- Last mechanical stop for a steered wheel fork, should its controller fail.
- It hangs from the underside of a fixed steel plate 25 mm thick, with its axis 292 from the steering axis.
- The fork's arm is 140 wide and centred on a radius. It swings past between 53 and 78 below that plate.
- The stop stands 117.95 degrees from the arm's straight-ahead position. The arm must swing freely to 95 degrees and be held before 105.
- Steering torque at the stop: 1,600 N m at most.
- Must be replaceable if bent.
- 80 a year: two for each fork.

The arm's flank meets the post 278 mm from the steering axis, so 1,600 N m becomes 5.8 kN. It acts about 65 mm below the plate, which makes 0.38 kN m at the root.

I use a plain length of 40 mm round bar in S355, sawn to 78 mm so that it covers the arm's full thickness. At this diameter the arm stops at 100 degrees, midway between the two limits. A round post needs no turning to face the arm.

A 17.5 mm hole right through takes one M16 × 100 screw into the plate. Bending puts 62 MPa on the post's edge. The joint stays closed while the screw holds 63 kN, and a grade 10.9 screw gives about 157 mm² × 700 MPa = 110 kN. One screw out and the post is changed. It is zinc plated.

CAD program (OpenSCAD, mm):

```openscad
// Stop post, the way up it hangs: z = 0 is its free lower end, and the plate's underside is at z = 78.

$fn = 96;

SEAT = 1.5;  // depth to which seats are milled flat in rolled plate
CLEAR_16 = 17.5;
TABLE_Z = 358;
TABLE_T = 25;
TABLE_TOP = TABLE_Z + TABLE_T;
RING_Z = TABLE_TOP - SEAT;
RING_H = 56;
RING_TOP = RING_Z + RING_H;
CARRIER_Z = RING_TOP - SEAT;
POST_D = 40;

module post() {
    linear_extrude(height = CARRIER_Z - TABLE_Z)
        difference() {
            circle(d = POST_D);
            circle(d = CLEAR_16);
        }
}

post();
```
